Three ties hold the two uprights of a truck's outer mast together. One part should serve all three places: 300 a year.

y runs from the mast's middle, z from the tie's mid-height.

- The uprights' outer faces are at y ±450.
- An inner mast slides past. Its own ties stand up to 40 mm behind the uprights' rear faces, and nothing may touch them.
- A 9 kg screen hangs on the rear of two ties, with M8 screws from the front at y ±200: at z 40 on one tie, z 0 on the other.
- Clear panes on the rear: M6 at y -390, -130 and 390, z ±42.
- A switch, M6 at y -50 and 170, z -45.
- A junction box, M6 at y 220 and 320, z -35.

A straight bar across the uprights would block the inner mast. The tie is therefore a wide U, bent from 5 mm S235 sheet. Its arms lap the uprights' outer faces by 28 mm for welding. Its back stands 57 mm behind them, which leaves 17 mm to the passing ties and still 12 mm over a screw head.

A height of 120 mm takes the panes' two rows of screws with 18 mm to each edge. It also gives the welded corners some stiffness against the mast leaning sideways. The bends have an outer radius of 18 mm.

All hole patterns are in every tie. The unused holes cost seconds of cutting, while three variants would have to be sorted and could be swapped. The M6 holes are tapped in the sheet, so nobody has to hold a nut inside the mast. The screen's are 9 mm clearance holes.

The model, in OpenSCAD:

```openscad
// Outer tie. x runs forward, with the uprights' rear faces at x 1157; y runs to the left.

$fn = 96;
eps = 0.01;

SIDES = [-1, 1];  // right, left
FREE_8 = 9;  // ISO 273 clearance hole
EDGE_R = 0.3;  // on large pieces that a hand can meet, cut edges are brushed round
RAIL_W = 160;
RAIL_T = 16;
OUTER_T = 14;
TRACK_W = RAIL_W - 2 * RAIL_T;
UNIT_EAR = 10;
MAST_X = 1235;
OUTER_Y = 450;
OUTER_BACK = MAST_X - TRACK_W / 2 - OUTER_T;
TIE_X = 1095;
TIE_H = 120;
TIE_T = 5;
TIE_BEND_R = 18;  // outside of the bend
OUTER_TIE_Z = [1060, 1690, 2130];
PANE_SCREW_Y = [-390, -130, 390];
PANE_SCREW_OFF = 42;
SCREEN_SCREW_Y = [-200, 200];
SCREEN_SCREW_Z = [1730, 2130];
MAST_SWITCH_AT = [60, 1645];
MAST_SWITCH_W = 200;
JUNCTION_AT = [270, 1655];
JUNCTION_W = 80;
UNIT_SCREW_D = 6;
PANE_SCREW_D = 6;

y = OUTER_Y + TIE_T;
end = OUTER_BACK + 28;

// Screw holes in the two ears of a cased unit.
function ears(at, width) = [for (s = SIDES) [at[0] + s * (width / 2 + UNIT_EAR), at[1]]];

// A rectangle between two corners, with its edges brushed round.
module brushed(low, high) {
    hull()
        for (u = [low[0] + EDGE_R, high[0] - EDGE_R], v = [low[1] + EDGE_R, high[1] - EDGE_R])
            translate([u, v]) circle(EDGE_R, $fn = 32);
}

// The sheet's section, at its distance from the bend's axis.
module section() {
    brushed([TIE_BEND_R - TIE_T, -TIE_H / 2], [TIE_BEND_R, TIE_H / 2]);
}

module leg(length) {
    intersection() {
        rotate([90, 0, 0]) linear_extrude(length + 1) section();
        linear_extrude(TIE_H + 2, center = true)
            brushed([TIE_BEND_R - TIE_T, -length], [TIE_BEND_R, 1]);
    }
}

module web(length) {
    rotate([0, 0, 90]) rotate([90, 0, 0])
        translate([0, 0, -length]) linear_extrude(length) section();
}

// The left half: a leg, the bend and half of the web.
module half_tie() {
    translate([TIE_X + TIE_BEND_R, y - TIE_BEND_R, 0]) rotate([0, 0, 90]) {
        leg(end - TIE_X - TIE_BEND_R);
        rotate_extrude(angle = 90) section();
        web(y - TIE_BEND_R + eps);
    }
}

module bore(d, across_mast, z) {
    translate([TIE_X - 1, across_mast, z]) rotate([0, 90, 0]) cylinder(d = d, h = TIE_T + 2);
}

// One tie for all three places: it has the holes of the screen, the switch, the junction box and the pane.
module outer_tie() {
    rows = [for (z = SCREEN_SCREW_Z, tie = OUTER_TIE_Z) if (abs(z - tie) < TIE_H / 2) z - tie];
    units = concat(ears(MAST_SWITCH_AT, MAST_SWITCH_W), ears(JUNCTION_AT, JUNCTION_W));
    difference() {
        union() {
            half_tie();
            mirror([0, 1, 0]) half_tie();
        }
        for (across = PANE_SCREW_Y, s = SIDES) bore(PANE_SCREW_D, across, s * PANE_SCREW_OFF);
        for (across = SCREEN_SCREW_Y, z = rows) bore(FREE_8, across, z);
        for (at = units) bore(UNIT_SCREW_D, at[0], at[1] - OUTER_TIE_Z[1]);
    }
}

outer_tie();
```
